The rear eye of a robot's balancing cylinder swings on a needle bearing, and this part closes the outer end of that pivot: it clamps the bearing's inner ring, 45 mm in bore and 52 mm across, on a pin that ends flush with it, and stops the eye from sliding off. Measured outwards from the ring's end face, the bearing's outer ring, which swings with the eye, ends at 0 mm, the eye's side lies at 12 mm around a hole at least 64 mm wide, and a bronze thrust washer of 62 × 90 × 2 mm must be centred and backed so that the eye keeps 0.2 mm of play. A central M12 screw, tightened to 80 Nm, pulls everything onto the column; the cylinder's pull goes through the bearing, which leaves only slight side thrust here, and 400 are needed yearly.

Three jobs at three distances from the ring make this a stepped disc, turned from S235 bar in one clamping.

The nose is 52 mm across and 4 mm long, so it presses on the inner ring and the pin's end but keeps the wider spigot 4 mm off the outer ring, which swings with the eye. The screw's 80 Nm give about 33 kN. Even if the ring takes it all, on the 452 mm² inside the nose's chamfer, that is 74 MPa, well within mild steel.

Next comes a spigot of 61.8 mm. It centres the 62 mm thrust washer and passes through the eye's hole with over 1 mm to spare on each side. It ends 14.2 mm from the ring: 12 mm to the eye, 0.2 mm of play and 2 mm of washer. One turned length thus sets the play, with no shims.

The flange backs the washer over its full 90 mm. It is 5.8 mm thick, which brings the part to 20 mm, and a 13.5 mm hole lets the screw through. Side thrust is slight, so it needs no more.

CAD program (OpenSCAD, mm):

```openscad
// Pivot keeper.

$fn = 180;
eps = 0.2;

lead_in = 0.5;
rear_eye_width = 64;
rear_bearing_width = 40;
// on both sides of the rear eye, whose needle bearing takes no thrust
thrust_washer_bore = 62;
thrust_washer_outer = 90;
thrust_washer_width = 2;
eye_play = 0.2;
pivot_keeper_thick = 20;
pivot_screw_clear = 13.5;  // M12, ISO 273

washer_back = (rear_eye_width - rear_bearing_width) / 2 + eye_play + thrust_washer_width;  // from the bearing's side

pivot_keeper_steps = [  // diameter, up to z
    [52, 4],
    [thrust_washer_bore - 0.2, washer_back],
    [thrust_washer_outer, pivot_keeper_thick]
];

// A shaft from z = 0 through steps [diameter, up to z], its ends chamfered.
module stepped(steps, edge = lead_in) {
    last = len(steps) - 1;
    r0 = steps[0][0] / 2;
    r1 = steps[last][0] / 2;
    z = steps[last][1];
    rotate_extrude()
        polygon([
            [0, 0],
            [r0 - edge, 0],
            [r0, edge],
            for (i = [0 : last - 1], j = [i, i + 1]) [steps[j][0] / 2, steps[i][1]],
            [r1, z - edge],
            [r1 - edge, z],
            [0, z]
        ]);
}

module pivot_keeper() {
    difference() {
        stepped(pivot_keeper_steps);
        translate([0, 0, -eps])
            cylinder(d = pivot_screw_clear, h = pivot_keeper_thick + 2 * eps);
    }
}

pivot_keeper();
```
